Hang a six-axis arm under a boom. From the middle of the four guide blocks, x runs to the tip and y to the column:
- **Above:** four guide blocks, 112 x 70 mm, at (±190, ±90), each with M8 threads on a 50 mm square. The edges at y = 55 align the rear pair.
- **Below:** the arm's foot, 390 x 360 mm, M16 on a 300 mm square, 10 mm pins at (-170, -100) and (170, 100).
- **Traverse drive, on top:** M10 at x = 52 and 208, y = 248 and 318.
- **Switches:** two M18 x 1 at (-215, ±27).
- **Left edge:** a cable duct with M8 at y = -145, -90, -30 and 30.
- **Buffers:** meet the plate at x = ±250.

At the inner end of travel, the boom's flange fills everything left of x = -235 behind y = 155 (135 with its screw heads), and the saddle everything left of -203 behind y = 180. Both come 20 mm closer in overtravel.

The arm tilts the plate with up to 2 kN m. 60 a year.

Everything bolts to one flat piece, so a thick plate beats a welded frame: nothing warps, and both faces can be ground parallel. It is plasma-cut from 40 mm S355 and ground to 39 mm. Even if the whole 2 kN m bent the section through the rear arm bolts, 398 mm net, the stress would be 2 x 10⁶ x 6 / (398 x 39²) = 20 MPa.

The outline follows the neighbours. An ear reaches back to y = 335 for the traverse drive. The rear left corner is stepped: the plate ends at y = 130 in front of the flange's screws, and behind that it starts at x = -180, which leaves 3 mm to the saddle in overtravel.

The arm's foot covers half of the block screws, so they are sunk 14 mm from below. The M16 threads go right through. Two 8 mm pins at y = 51 touch the rear blocks' edges and align the carriage. Switches and duct screw straight into the plate.

The model, in CadQuery:

```python
"""Carriage."""

import cadquery as cq

PITCH = {3: 0.5, 4: 0.7, 5: 0.8, 6: 1, 8: 1.25, 10: 1.5, 12: 1.75, 16: 2, 18: 1, 20: 2.5}  # ISO 261; M18 x 1 for switches
CLEAR = {3: 3.4, 4: 4.5, 5: 5.5, 6: 6.6, 8: 9, 10: 11, 12: 13.5, 16: 17.5, 20: 22}  # ISO 273
SINK = {3: 6.5, 4: 8, 5: 10, 6: 11, 8: 15, 10: 18, 12: 20, 16: 26}  # DIN 974
SKIM = 0.5  # ground off each face of a loose plate


def grid(xs, ys):
    return [(x, y) for x in xs for y in ys]


def both(half, middle=0):
    return middle - half, middle + half


def shifted(points, dx=0, dy=0):
    return [(x + dx, y + dy) for x, y in points]


TRAVERSE_PINION = {"module": 3, "teeth": 24}
TRAVERSE_RACK = {"module": 3, "side": 30}
TRAVERSE_GUIDE = {"block_width": 70, "holes": grid(both(25), both(25)), "block_screw": 8}
BLOCK_SCREW_SINK = 14
TRAVERSE_RAIL_Y = 90
TRAVERSE_RACK_Y = 180
CARRIAGE_T = 40 - 2 * SKIM
CARRIAGE = [(-250, -175), (250, -175), (250, 335), (10, 335), (10, 180), (-180, 180), (-180, 130), (-250, 130)]
CARRIAGE_BLOCKS = grid(both(190), both(TRAVERSE_RAIL_Y))
BLOCK_PINS = grid(both(190), (TRAVERSE_RAIL_Y - TRAVERSE_GUIDE["block_width"] / 2 - 4,))  # the rear blocks' datum
TRAVERSE_SWITCHES = grid((-215,), both(27))  # in the carriage, three diameters apart
TRAVERSE_PINION_X = 130  # from the carriage's middle
TRAVERSE_PINION_Y = (
    TRAVERSE_RACK_Y
    + TRAVERSE_RACK["side"]
    - TRAVERSE_RACK["module"]
    + TRAVERSE_PINION["module"] * TRAVERSE_PINION["teeth"] / 2
)
STOOL_BOLTS = grid(both(78), (5, 75))
DUCT_SCREWS = grid((-145, -90, -30, 30), (20,))  # on the carriage's left edge
ARM_BOLTS = grid(both(150), both(150))
ARM_DOWELS = [(100, 170), (-100, -170)]


def drill(body, face, points, d, depth=None):
    """Holes into the outermost face, laid out from the part's origin."""
    return body.faces(face).workplane(origin=(0, 0, 0)).pushPoints(points).hole(d, depth)


def tap(body, face, points, size, depth):
    """Blind threaded holes, with the core drilled three pitches deeper."""
    body = drill(body, face, points, size, depth)
    return drill(body, face, points, size - PITCH[size], depth + 3 * PITCH[size])


CARRIAGE_SCREWS = [p for x, y in CARRIAGE_BLOCKS for p in shifted(TRAVERSE_GUIDE["holes"], x, y)]

carriage = cq.Workplane("XY").polyline(CARRIAGE).close().extrude(CARRIAGE_T).edges("|Z").fillet(10)
screw = TRAVERSE_GUIDE["block_screw"]
carriage = (
    carriage.faces("<Z")
    .workplane(origin=(0, 0, 0))
    .pushPoints(CARRIAGE_SCREWS)
    .cboreHole(CLEAR[screw], SINK[screw], BLOCK_SCREW_SINK)
)
carriage = drill(carriage, "<Z", ARM_BOLTS, 16)
carriage = drill(carriage, "<Z", [(-y, x) for x, y in ARM_DOWELS], 10, 18)
carriage = tap(carriage, ">Z", shifted(STOOL_BOLTS, TRAVERSE_PINION_X, TRAVERSE_PINION_Y), 10, 22)
carriage = drill(carriage, ">Z", BLOCK_PINS, 8)
carriage = drill(carriage, ">Z", TRAVERSE_SWITCHES, 18)
carriage = tap(carriage, "<X", [(-y, z) for y, z in DUCT_SCREWS], 8, 15)

result = carriage
```
